Please design the fixed pivot for a crank inside a vacuum valve. It mounts on the flat roof of a narrow pocket.

Datum: the centreline of a 12 mm shaft that comes through the roof. The pivot pin, of hardened steel and 4.95 mm in diameter, lies across the pocket, 12 mm from this line and 10.3 mm from the roof. The crank is two plates, each 2.5 mm thick, with 3.2 mm between them; the pivot goes in that gap.

A round recess of 10.5 mm radius surrounds the shaft, so the roof is solid only beyond it. The pocket's side walls are 11 mm to each side of the middle plane and its end wall is 18 mm from the shaft's line, with 3 mm corners.

If the mechanism jams, the pin pulls 1,360 N away from the roof and 340 N toward the shaft. No lubricant, no trapped gas, bake at 200 °C. 400 a year.

The bracket is a tongue between the crank plates on a foot beside the recess, milled in one piece from 17-4PH.

The tongue is 3 mm thick, leaving 0.1 mm to each plate, with a 7.0 mm hole for a bush in an eye of 5 mm radius. Its near edge is 7 mm from the shaft's line, 1 mm clear of the shaft.

The foot measures 21 x 6 x 3 mm. It lies from 11.2 to 17.2 mm from the shaft's line, between recess and end wall, which puts its middle 2.2 mm outside the eye. Its 2.5 mm corners follow the pocket's.

Two M3 screws stand 15 mm apart, so their 5.5 mm heads clear the crank plates by 0.65 mm. Beside the tongue the foot bends with 680 N x 6 mm over 9 mm³, or 450 MPa. 304 would yield at 205; aged 17-4PH stands about 1,000. The screws are vented.

The pin turns in a phosphor bronze bush, 3 mm long, pressed into the eye and then reamed to 5.0 mm. Dry in a bare steel eye the steel pin may seize, and a dry film would be a lubricant too. In a jam the pin presses on the bush with 1,400 N over 15 mm², or 93 MPa, which the bronze stands. That leaves 1.5 mm of steel around the bush, where 1,400 N over 9 mm² gives 156 MPa.

The model, in OpenSCAD:

```openscad
// Pivot bracket.
// The origin is the middle of the foot's face on the roof. Z points away from the roof,
// and Y away from the shaft, whose line is at Y = -14.2.
// PIVOT_Z and FOOT_Z are 23 more than the distances from that line.

$fn = 96;

MOUTH_X = 103;
BODY_FLANGE_T = 13;
ROOF_DEPTH = 2.5;
BONNET_X = MOUTH_X + BODY_FLANGE_T;
ROOF_X = BONNET_X + ROOF_DEPTH;
CRANK_L = 64.5;
LINK_L = 37.5;
LINK_T = 3;
OVER_CENTRE = 5;
PIVOT_R = 5;
PIVOT_Z = 35;
WRIST_X = 12.5;
BUSH_D = 7;  // a phosphor bronze bush is pressed in, 3 long, and reamed to 5.0 for the pin
FOOT_W = 21;
FOOT_H = 6;
FOOT_T = 3;
FOOT_R = 2.5;
FOOT_Z = 37.2;
FOOT_SCREWS = 15;
SPAN = sqrt(pow(CRANK_L, 2) + pow(LINK_L, 2) + 2 * CRANK_L * LINK_L * cos(OVER_CENTRE));
PIVOT_X = WRIST_X + sqrt(pow(SPAN, 2) - pow(PIVOT_Z, 2));
SCREW_D = 3.4;

height = ROOF_X - PIVOT_X;
eye = PIVOT_Z - FOOT_Z;
eps = 0.01;

module foot() {
    linear_extrude(FOOT_T)
        offset(r = FOOT_R)
            square([FOOT_W - 2 * FOOT_R, FOOT_H - 2 * FOOT_R], center = true);
}

module lug() {
    rotate([90, 0, 90])
        linear_extrude(LINK_T, center = true)
            difference() {
                union() {
                    translate([eye, height]) circle(PIVOT_R);
                    translate([eye - PIVOT_R, 0]) square([2 * PIVOT_R, height]);
                }
                translate([eye, height]) circle(d = BUSH_D);
            }
}

module bracket() {
    difference() {
        union() {
            foot();
            lug();
        }
        for (x = [-FOOT_SCREWS / 2, FOOT_SCREWS / 2])
            translate([x, 0, -eps])
                cylinder(d = SCREW_D, h = FOOT_T + 2 * eps);
    }
}

bracket();
```
